- Job: the bearing body at the top of a glazing robot's mast, in which the lifting boom pivots.
- Datum: the pivot axis, with distances measured sideways from the machine's centre plane.
- The mast has two 10 mm steel plates, from 40 to 50 mm on each side, with heads of 80 mm radius round the pivot. The body has to be fixed in both.
- The boom's cheeks have their inner faces at 60 mm each side. A 40 mm pin joins them.
- Two flanged bronze bushes go in, one from each end: 48 mm outside, 40 mm long, flange 60 x 2.7 mm. A 1 mm shim ring lies outside each flange.
- Load: up to 50 kN across the pin, plus 1.4 kN m of roll when a pane is carried at the side.
- Greased through an M6 nipple; outdoor use.
- 200 a year.

The boom's cheeks set the length. From 60 mm I take the 2.7 mm flange and the 1 mm ring, and leave 0.3 mm of play, which gives 56 mm a side and 112 mm in all. The body then stands 6 mm proud of each mast plate, room for a fillet weld.

The outside is 70 mm. That leaves an 11 mm wall round the 48 mm bore, enough for the nipple's thread, and an end face wider than the bush's flange. The mast's head keeps 45 mm of plate round it.

The bushes' middles are 72 mm apart, so the roll adds 19 kN to the 25 kN on one bush: 44,000 / (40 x 40) = 28 MPa, fair for greased bronze.

It is turned from S355 tube, which welds readily to the mast. The bore is finished after welding, since the two weld rings shrink it. The nipple's hole enters at mid-length, where 32 mm between the bushes holds grease.

The model, in FreeCAD:

```python
"""Mast boss."""

import FreeCAD as App
import Part
from FreeCAD import Vector

MAST_BOSS_D = 70
MAST_BOSS_L = 112
MAST_BUSH_D = 48
FRONT = Vector(1, 0, 0)


def sleeve(outer, bore, z0, z1, c=0.5):
    """A tube along z with its four edges broken."""
    r, b = outer / 2, bore / 2
    base = Vector(0, 0, z0)
    tube = Part.makeCylinder(r, z1 - z0, base).cut(Part.makeCylinder(b, z1 - z0, base))
    rims = [e for e in tube.Edges if isinstance(e.Curve, Part.Circle)]
    return tube.makeChamfer(c, rims)


boss = sleeve(MAST_BOSS_D, MAST_BUSH_D, -MAST_BOSS_L / 2, MAST_BOSS_L / 2, 1)
hole = Part.makeCylinder(6 / 2, MAST_BOSS_D / 2 + 1, Vector(0, 0, 0), FRONT)

result = boss.cut(hole)
Part.show(result)
```
